At the tip of a glass lifter's boom, two cross pins carry the tilting head and the links that tilt it. I need the piece that ties both pins to the boom tube, one on each side.

Take the tilt pin as datum, X forward, Z up. The boom tube is 70 mm wide, and its sides reach from Z -29 to 81, with corners rounded by 10 mm. Its front edge slopes from X 38 at the bottom to X 8 at the top. The tilt pin runs in a 40 mm boss that passes through the tube. The link pin is at X -114, Z 107, in 34 mm bosses, one a side.

The links move in planes 60 mm and more from the boom's middle. They load the link pin with up to 52 kN, shared by the two sides. The telescope cylinder's rod works on the same pin, between the bosses, with up to 30 kN along the boom. Everything here is welded. 80 a year.

The link pin lies 26 mm above the tube, so something must stand up from the tube's side and bring 41 kN down into it: half of the links' 52 kN and half of the cylinder's 30 kN, should both pull the same way. A flat 10 mm plate of S355, laser-cut, does that and also stiffens the wall round the tilt boss. It lies 35 to 45 mm from the middle and leaves 15 mm to the links.

It laps the tube from X -155 to 34, for long seams. Those along its lower edge and along the tube's top fill the grooves at the tube's rounded corners. Its front keeps just behind the tube's sloping end. Where it leaves the tube's top it is about 130 mm long: 41 kN x 26 mm on 10 x 130 mm gives some 38 MPa of bending.

The links, 15 mm thick, pull 27.5 mm outboard of the plate's middle. If the plate stood alone, an upright pull of 26 kN would bend it sideways with 0.72 kNm, or 330 MPa, too near the steel's 355. But the link pin runs through both bosses and ties the two plates together, so that their moments balance in it. Even if the plate keeps half, that is 165 MPa.

Both holes are 0.4 mm over their bosses, for welding. Round the link boss only 3.8 mm of plate remains; the welded boss completes that eye. The outline has no hand, so one shape serves both sides.

The part in CadQuery (millimetres):

```python
"""Nose plate, drawn flat: from the tilt pin, x is forward and y is up (the brief's Z); z is the thickness."""

import math
import cadquery as cq

WELD_GAP = 0.4  # on the diameter of a hole that a boss is welded into
TILT_PIN = (816, -26)
SLIDE_H = 110
SLIDE_MID = -TILT_PIN[1]
NOSE_T, TILT_BOSS, LINK_BOSS = 10, 40, 34
LINK_PIN = (-114, 107)
LINK_EYE = 21


def belt(*wheels):
    """The outline of a belt laid anticlockwise round wheels (x, y, r)."""
    runs = []
    for (x, y, r), (u, v, s) in zip(wheels, wheels[1:] + wheels[:1]):
        out = math.atan2(v - y, u - x) - math.acos((r - s) / math.hypot(u - x, v - y))
        i, j = math.cos(out), math.sin(out)
        runs.append(((x + r * i, y + r * j), (u + s * i, v + s * j)))
    outline = cq.Workplane("XY").moveTo(*runs[0][0])
    for (_, b), (c, _) in zip(runs, runs[1:] + runs[:1]):
        outline = outline.lineTo(*b).tangentArcPoint(c, relative=False)
    return outline.close()


def plate(outline, thickness, holes=()):
    """A flat piece on z = 0, with holes (x, y, d)."""
    for x, y, d in holes:
        outline = outline.moveTo(x, y).circle(d / 2)
    return outline.extrude(thickness)


low = SLIDE_MID - SLIDE_H / 2
outline = belt((-145, low + 10, 10), (24, low + 10, 10), (0, 64, 8), (*LINK_PIN, LINK_EYE), (-145, 60, 10))

result = plate(outline, NOSE_T, [(0, 0, TILT_BOSS + WELD_GAP), (*LINK_PIN, LINK_BOSS + WELD_GAP)])
```
